A 40 mm fan blows outside air into a drone's body through its left flank. I need a cover over the inlet that keeps rain out and lets air in.

The flank is a 2 mm plastic skin, nearly upright. Inside it sits the fan, whose four 2.9 mm thread-forming screws stand 7 mm out of the skin on a 32 mm square and also have to hold your cover. Outside, centred on the same point, lies a round filter pad, 37 mm across and 4 mm thick, over the air holes.

The flat part of the flank allows a cover 90 mm across. The fan's free flow is 11 m³/h. Sun, rain and dust; 30 pieces a year.

Rain falls and runs down the flank, so the air should enter from below. I make a round cowl, 72 mm across and 28 mm deep, closed on its face and sides. Three slots in its lower edge, each 7 mm wide and 16 mm high, let air in and let water out.

If the cowl's upper edge stood dry on the skin, water that runs down the flank could creep behind it and into the filter pad. So I set the upper half of the rim on a 2 mm bead of neutral-cure silicone, which the screws press flat. The lower half gets none and the slots stay open, so water can drain. To change the pad, the bead is cut and laid anew.

Four 8 mm bosses stand on the 32 mm square and take the fan's screws in 2.3 mm pilot holes, so the cover needs no fixings of its own. They stand just outside the filter pad and keep it centred.

I print it in ASA, face down. The wall is 2.4 mm and the outer edge has a 4 mm radius.

The slots total 336 mm². The fan's free flow would pass them at 9 m/s, more than so small a fan can drive, so the real flow will be lower and has to be measured.

CAD program (FreeCAD, mm):

```python
"""Side cap. A round cowl; z points out of the flank, and the air enters by the slots at -y, which is down."""

import math
import FreeCAD as App
import Part
from FreeCAD import Vector

PILOT_D, PILOT_DEEP, BOSS_D = 2.3, 12, 8  # bosses for 2.9 mm thread-forming screws
PRINTED_WALL = 2.4  # of the cowl
CAP_D = 72
CAP_H = 28
FAN_P = 32


def sin(angle):
    return math.sin(math.radians(angle))


def cos(angle):
    return math.cos(math.radians(angle))


def turn(point, angle):
    return (point[0] * cos(angle) - point[1] * sin(angle), point[0] * sin(angle) + point[1] * cos(angle))


def ring_of(count, diameter, start=0):
    return [turn((diameter / 2, 0), start + 360 * k / count) for k in range(count)]


def rod(start, way, diameter, length):
    return Part.makeCylinder(diameter / 2, length, Vector(*start), Vector(*way))


def bores(points, z, diameter, depth):
    """Holes along the z axis, from z toward -z, or toward +z if depth is negative."""
    way = (0, 0, -1) if depth > 0 else (0, 0, 1)
    return [rod((x, y, z), way, diameter, abs(depth)) for x, y in points]


FAN_SCREWS = ring_of(4, FAN_P * math.sqrt(2), 45)

cap = Part.makeCylinder(CAP_D / 2, CAP_H)  # the upper half of its rim, at +y, is set on a bead of silicone
cap = cap.makeFillet(4, [e for e in cap.Edges if e.CenterOfMass.z > CAP_H - 0.01])
cap = cap.cut(Part.makeCylinder(CAP_D / 2 - PRINTED_WALL, CAP_H - PRINTED_WALL))
for x in (-11, 0, 11):
    cap = cap.cut(Part.makeBox(7, 24, CAP_H - 12, Vector(x - 7 / 2, -CAP_D / 2 - 24 / 2, 0)))
cap = cap.multiFuse([rod((x, y, 0), (0, 0, 1), BOSS_D, CAP_H - 1) for x, y in FAN_SCREWS]).removeSplitter()
cap = cap.cut(bores(FAN_SCREWS, 0, PILOT_D, -PILOT_DEEP))

result = cap
Part.show(result)
```
